This is the sole of a robot vacuum's front bumper, a half ring that rests on the chassis' rim and slides there, 4 mm back and 2.6 mm sideways, in floor dust. Measured from the robot's centre and the rim's flat top, the rim spans 154.6 to 158.2 mm straight ahead and 158.2 to 160.2 at the sides; the ABS bumper's lower edge stands 2.0 above it, out to radius 161.8, and eight bumper bosses bored 1.7 end at height 3.8 on radius 155.3, at 10, 24, 55 and 83 degrees to either side of ahead. At 150 to each side and 6 ahead a retaining post hangs from the sole on a 2.2 mm screw that enters 4.9 mm and takes half of a 0.15 J knock; the bumper's ends slant 30 degrees, and we need 200,000 a year.

ABS, like the bumper, so that both shrink and swell alike; a two-plate mould forms the whole sliding face in one half, which keeps that face free of steps. The ring's outer edge widens upward by 0.1 mm in radius, so along it the mould parts at the ring's upper face; round the ends and the inside it parts at the sliding face.

The ring is 1.9 mm thick and fills the space between rim and bumper with 0.1 to spare. It runs from radius 156 to 161.6. Over the front 114 degrees it widens inward to 152.5, so that it covers the rim's whole width there at rest.

Eight pads rise to the bosses. Each has a 4.5 mm square pocket, 2.1 deep, which sinks a 1.8 mm screw head 0.3 above the sliding face, so no head scrapes the rim.

For the retaining posts, two ears carry bosses 5.4 mm across that rise 6.5 above the rim and give the screw its full thread.

The gate sits on a small lobe inside the ring, 152.6 ahead. The bumper moves only back or sideways from there, so the gate's stub never meets the rim.

The model, in CadQuery:

```python
"""Bumper strip. The bumper's sole, which slides on the chassis' rim.

The origin lies on the floor under the robot's centre, with z up; the robot faces -y, and the rim's flat top is at z = 21.5.
"""

import math
import cadquery as cq

DRAFT = 0.6
EASY_DRAFT = 1.2
FINE_PILOT, FINE_CLEAR, FINE_BOSS = 1.7, 2.4, 5  # for 2.2 thread-forming screws
SIDES = (1, -1)  # the robot's left, then its right
RAMP_TOP = 21.5
GAP_AT = (153, 1)
GAP_SLANT = 30
BUMPER_FOOT = 23.5
STRIP_SCREW_R, STRIP_ANGLES, STRIP_Z, STRIP_SEAT, STRIP_PAD = 155.3, (10, 24, 55, 83), RAMP_TOP + 0.1, 23.7, 25.3
STRIP_GATE = (0, -152.6)
GUIDE_AT = (150, -6)
GUIDE_SEAT = STRIP_Z - 1.6


def block(x0, x1, y0, y1, z0, z1):
    return (
        cq.Workplane("XY", origin=((x0 + x1) / 2, (y0 + y1) / 2, z0))
        .rect(x1 - x0, y1 - y0)
        .extrude(z1 - z0, taper=DRAFT)
    )


def peg(x, y, d, z0, z1, draft=DRAFT):
    """A round boss, or a core pin, that is d across at z0 and narrows toward z1."""
    height = z1 - z0
    tip = d / 2 - math.tan(math.radians(draft)) * height
    return cq.Workplane(obj=cq.Solid.makeCone(d / 2, tip, height, cq.Vector(x, y, z0), cq.Vector(0, 0, 1)))


def turned(profile, start=0, arc=360):
    """A profile of (r, z) revolved about z."""
    return (
        cq.Workplane("XZ")
        .polyline(profile)
        .close()
        .revolve(arc, (0, 0, 0), (0, 1, 0))
        .rotate((0, 0, 0), (0, 0, 1), start)
    )


def ahead(r, angle):
    """The point at r from the centre, at an angle from straight ahead."""
    return r * math.sin(math.radians(angle)), -r * math.cos(math.radians(angle))


def at_screw(shape, angle):
    """A shape made at the origin, moved out to the strip screw at an angle from straight ahead."""
    return shape.translate((0, -STRIP_SCREW_R, 0)).rotate((0, 0, 0), (0, 0, 1), angle)


SCREW_ANGLES = [side * angle for side in SIDES for angle in STRIP_ANGLES]
STRIP_SCREWS = [ahead(STRIP_SCREW_R, angle) for angle in SCREW_ANGLES]


def behind_gap(z0, z1):
    """All that lies behind the bumper's slanted ends, from z0 down to z1."""
    x, y = GAP_AT
    slope = math.tan(math.radians(GAP_SLANT))
    return (
        cq.Workplane("XY")
        .polyline([(-x - 30, 200), (-x - 30, y + 30 * slope), (-x + 12, y - 12 * slope), (x - 12, y - 12 * slope), (x + 30, y + 30 * slope), (x + 30, 200)])
        .close()
        .extrude(z0 - z1, taper=DRAFT)
        .mirror("XY")
        .translate((0, 0, z0))
    )


x, y = GUIDE_AT
strip = turned([(156, STRIP_Z), (161.6, STRIP_Z), (161.7, BUMPER_FOOT), (156, BUMPER_FOOT)])
strip = strip.cut(behind_gap(BUMPER_FOOT + 1, 0))

# wider where the bumper goes furthest back; screw pads, and bosses for the guides
strip = strip.union(turned([(152.5, STRIP_Z), (157, STRIP_Z), (157, BUMPER_FOOT), (152.5, BUMPER_FOOT)], -147, 114))
pad = block(-3.4, 3.4, -3.3, 3.4, STRIP_Z, STRIP_PAD)
for angle in SCREW_ANGLES:
    strip = strip.union(at_screw(pad, angle))

lug = (
    cq.Workplane("XY", origin=((x + 156) / 2, y, STRIP_Z))
    .slot2D(156 - x + 6, 6)
    .extrude(BUMPER_FOOT - STRIP_Z)
)
boss = peg(x, y, FINE_BOSS + 0.4, BUMPER_FOOT, GUIDE_SEAT + 8, EASY_DRAFT)
strip = strip.union(lug).union(lug.mirror("YZ")).union(boss).union(boss.mirror("YZ"))

pocket = block(-2.25, 2.25, -2.25, 2.25, STRIP_Z, STRIP_SEAT)
for angle in SCREW_ANGLES:
    strip = strip.cut(at_screw(pocket, angle))

pilot = peg(x, y, FINE_PILOT + 0.1, STRIP_Z, GUIDE_SEAT + 8, 0.8)
strip = strip.cut(pilot).cut(pilot.mirror("YZ"))

strip = strip.cut(
    cq.Workplane("XY", origin=(0, 0, STRIP_Z))
    .pushPoints(STRIP_SCREWS)
    .circle(FINE_CLEAR / 2)
    .extrude(STRIP_PAD - STRIP_Z)
)

# takes the sprue behind the chassis' rim, where its vestige rubs on nothing
strip = strip.union(
    cq.Workplane("XY", origin=(*STRIP_GATE, STRIP_Z))
    .circle(2.6 / 2)
    .extrude(BUMPER_FOOT - STRIP_Z)
)

result = strip
```
